A gauge pointer has to push two electric contact arms round with it, without joining their circuits to each other or to itself. Your part is the pin that does the pushing.

Datum is the pointer's front face. The pointer is 0.5 mm aluminium with a 1.7 mm hole, 11 mm from its axis; the dial lies 1.9 mm behind its rear face. The arms end in 0.8 mm metal rods that cross the pin's path 8.5 and 24.5 mm in front of the datum, one on either side. Each rod's axis must run 1.6 mm from the pointer's centre line.

A rod presses with at most 14 mN, which includes a magnet's pull on its arm. The rods carry up to 380 V, and the pointer is earthed; give them at least 6 mm of surface between them.

The pin sweeps 270° through a ring that is free from 8.5 to 18 mm from the axis and up to 29.4 mm in front of the datum. -60 to +60 °C; 10,000 a year.

The pin must be an insulator, so it is moulded in PBT-GF30 V0, which is flame retardant.

Its diameter follows from the rods: 1.6 mm less the rod's radius of 0.4 mm leaves a radius of 1.2 mm, so 2.4 mm. It is moulded lying down, with the parting line along it. The column then needs no draft, and both rods meet the same diameter.

It ends 26 mm in front of the pointer, 1.1 mm beyond the front rod. The rear rod's edge is 8.1 mm from the pointer along the pin.

Strength is no issue. At the 1.6 mm shank, 0.014 N x 25 mm / 0.40 mm³ = 0.9 MPa. The pin bends less than 0.01 mm at the front rod, too little to shift a limit.

A 3.2 mm shoulder seats the pin square on the pointer. The shank passes through the hole and is heat staked to a head 2.8 mm wide and 0.6 mm thick, which clears the dial by 1.3 mm.

The model, in CadQuery:

```python
"""Driving pin, drawn as staked. z = 0 is the rear of its head; the pointer's front face is at z = 1.1."""

import cadquery as cq

LEAD_IN = 0.3
DRIVE_D = 2.4
DRIVING_PIN = [(2.8, 0.6), (1.6, 0.5), (3.2, 1), (DRIVE_D, 25)]


def height(steps):
    return sum(length for _, length in steps)


steps = DRIVING_PIN

body = cq.Workplane("XY")
for n, (d, length) in enumerate(steps):
    body = (
        body.copyWorkplane(cq.Workplane("XY", origin=(0, 0, height(steps[:n]))))
        .circle(d / 2)
        .extrude(length)
    )

result = body.faces(">Z").edges().chamfer(LEAD_IN)
```
